- Closes the back of a servo motor over its encoder, which isn't spray-proof itself. The motor must reach IP65.
- Needed: 3,000 a year.
- Datum: the motor's rear face, z = 0, rearward positive, on the axis.
- That face has a round well, 103 mm across and 10 deep, with a chamfered mouth, and M4 threads on a 63 mm radius at 45°.
- Encoder: 56 mm across, reaching z = 14.
- A 3.7 mm harness rises out of the well's floor at a radius of 45.2 and bends inward from z = -2.
- A rubber grommet on the well's floor is 2 mm high and reaches a radius of 51.2. The cover should keep it from backing out.
- Heads of other screws lie in pockets that begin 76.8 mm from the axis on the diagonals.
- Depth available behind the face: 50 mm.
- Fitters take the cover off to reach the encoder, after years of coolant and paint.

A thin closed cap with a flange is a natural pressure die casting. I use A380 with 2.5 mm walls and draft, and turn only the spigot, its groove and the joint face.

The spigot is 102.92 for the 103 well and 8 mm long, so its end lies on the grommet's rim. Its groove leaves a 2 mm O-ring 1.5, a squeeze of a quarter. The bore is about 95, which clears the harness's outer edge at 47.05 and still leaves over 2 mm of metal under the groove.

The cap stands 19 mm high, with 2.5 mm between its inside and the encoder. The flange is 110 square and 4 thick. Its rounded corners reach 73 mm from the axis and stay off the screw pockets. The four screw holes lie outside the O-ring.

Two notches, 12 wide and 1.8 high, are cast under opposite edges so that a lever can lift a stuck cover.

The model, in CadQuery:

```python
"""Encoder cover."""

import cadquery as cq

BACK = 317
DIAGONALS = (45, 135, 225, 315)
SLIP = 0.04  # play of the spigot on each side, taken off its radius
REGISTER_L = 8
GLAND_W = 2.65
GLAND_DEPTH = 1.5
GLAND_LAND = 2.5
WELL_D = 103
CAP_HALF = 55
CAP_FLANGE = 4
CAP_END = 336
CAP_WALL = 2.5
CAP_BORE = 95
CAP_SCREW_R = 63
CAP_STOCK = 0.3
CAP_NOTCH, CAP_NOTCH_AT = (5, 12, 1.8), 28  # deep, wide, high: two notches under the flange, to lever the cover off


def turned(*points):
    """Solid of (r, z) points revolved about Z; a third number rounds that corner."""
    return cq.Workplane("XZ").placeSketch(figure(*points)).revolve(360, (0, 0, 0), (0, 1, 0))


def figure(*points):
    """Flat face through (x, y) points; a third number rounds that corner."""
    corners = [p[:2] for p in points]
    face = cq.Sketch().polygon(corners + corners[:1])
    for x, y, radius in (p for p in points if len(p) == 3):
        face = face.reset().vertices(cq.selectors.NearestToPointSelector((x, y, 0))).fillet(radius)
    return face.reset()


def oblong(length, width, radius):
    return cq.Sketch().rect(length, width).vertices().fillet(radius).reset()


def cap_flange():
    bottom = oblong(2 * CAP_HALF, 2 * CAP_HALF, 12)
    top = oblong(2 * (CAP_HALF - 0.15), 2 * (CAP_HALF - 0.15), 11.85)
    return (
        cq.Workplane("XY", origin=(0, 0, -CAP_STOCK))
        .placeSketch(bottom, top.moved(cq.Location(cq.Vector(0, 0, CAP_FLANGE + CAP_STOCK))))
        .loft()
    )


def cap_notch():
    deep, wide, high = CAP_NOTCH
    return (
        cq.Workplane("XY", origin=(CAP_HALF, CAP_NOTCH_AT, -CAP_STOCK))
        .placeSketch(oblong(2 * deep, wide, 2))
        .extrude(high + CAP_STOCK, taper=8)
        .faces(">Z").edges().fillet(0.8)
    )


def cap_casting():
    bore, spigot = CAP_BORE / 2, WELL_D / 2 + CAP_STOCK + 0.2
    height = CAP_END - BACK
    outside = turned((0, -REGISTER_L), (spigot - 0.2, -REGISTER_L), (spigot + 0.1, -CAP_STOCK, 0.8), (spigot + 1.5, -CAP_STOCK), (spigot + 1.5, CAP_FLANGE),
                     (bore + CAP_WALL + 0.3, CAP_FLANGE, 1.5), (bore + CAP_WALL - 0.3, height, 6), (0, height))
    inside = turned((0, -REGISTER_L), (bore + 0.3, -REGISTER_L), (bore - 0.5, height - CAP_WALL, 3.5), (0, height - CAP_WALL))
    cone = cq.Solid.makeCone(2.2, 2.5, CAP_FLANGE + 1)
    screws = (
        cq.Workplane("XY", origin=(0, 0, -0.5))
        .polarArray(CAP_SCREW_R, DIAGONALS[0], 360, 4)
        .eachpoint(lambda loc: cone.moved(loc), True)
    )
    notch = cap_notch()
    return (
        cap_flange()
        .union(outside)
        .cut(inside)
        .cut(screws)
        .cut(notch)
        .cut(notch.rotate((0, 0, 0), (0, 0, 1), 180))
    )


def cap_spigot():
    r, floor, far = WELL_D / 2 - SLIP, WELL_D / 2 - GLAND_DEPTH, GLAND_LAND + GLAND_W
    return [(r, 0), (r, -GLAND_LAND), (floor, -GLAND_LAND), (floor, -far), (r, -far), (r, 1 - REGISTER_L), (r - 0.5, -REGISTER_L)]


result = cap_casting().cut(turned(*cap_spigot(), (80, -REGISTER_L), (80, 0)))
```
